Background: a mannequin-like robot's arms hang on ball joints at the ends of a square steel tube. This part sits in the tube's end and takes the bolt that holds the ball.

From the tube's end, outward:
- Tube: 25 mm square, 2 mm wall, mild steel, part of a welded frame.
- The ball's foot must sit 4 mm out. It is a ring, 14.5 mm outside and 10.5 inside, with a level slot across it, 4 mm wide and 3 mm deep.
- Bolt: M10, reaching 15 mm inward past the ball's foot.
- Staff raise the arm by hand. The joint drags on the ball with up to 7 N m about the bolt, which must not come undone.
- Quantity: 200 a year.

The plug joins a mild steel frame for good, so it is turned from S235, which welds well, and primed with the frame. Its face, dog and thread are masked first: 0.05 mm of primer on each side would use up the dog's 0.1 mm of play in the ball's slot.

A 20.6 mm body slides 20 mm into the tube's 21 mm opening and lines itself up. A rim 24 mm across and 4 mm thick stops on the tube's end and sets the ball's distance. It stays 0.5 mm inside the tube's flats, which leaves an edge for the weld.

The M10 thread goes right through, so it can be tapped without a blind end, and the bolt has 15 mm of it behind the seat.

Across the face stands a milled dog, 3.9 mm wide and 2.5 mm high, which the thread parts into two tabs. It fits the ball's slot. Raising the arm then turns against the dog, and the bolt never feels the 7 N m.

CAD program (build123d, mm):

```python
"""Shoulder plug. The ball's foot sits at z = 0, 4 mm outside the tube's end; +z runs into the tube."""

from build123d import *

UP = (Align.CENTER, Align.CENTER, Align.MIN)
LEAD_IN = 0.5
TUBE_WALL = 2
BAR = 25
PLUG_RIM = 4
PLUG_L = 24
PLUG_D, PLUG_RIM_D = BAR - 2 * TUBE_WALL - 0.4, BAR - 1
PLUG_DOG = (3.9, 2.5)

with BuildPart() as plug:
    Cylinder(PLUG_RIM_D / 2, PLUG_RIM, align=UP)
    Cylinder(PLUG_D / 2, PLUG_L, align=UP)
    chamfer(plug.edges().sort_by(Axis.Z)[-1], LEAD_IN)
    with BuildSketch():
        Circle(PLUG_RIM_D / 2)
        Rectangle(BAR, PLUG_DOG[0], mode=Mode.INTERSECT)
    extrude(amount=-PLUG_DOG[1])
    Hole(5)

result = plug.part
```
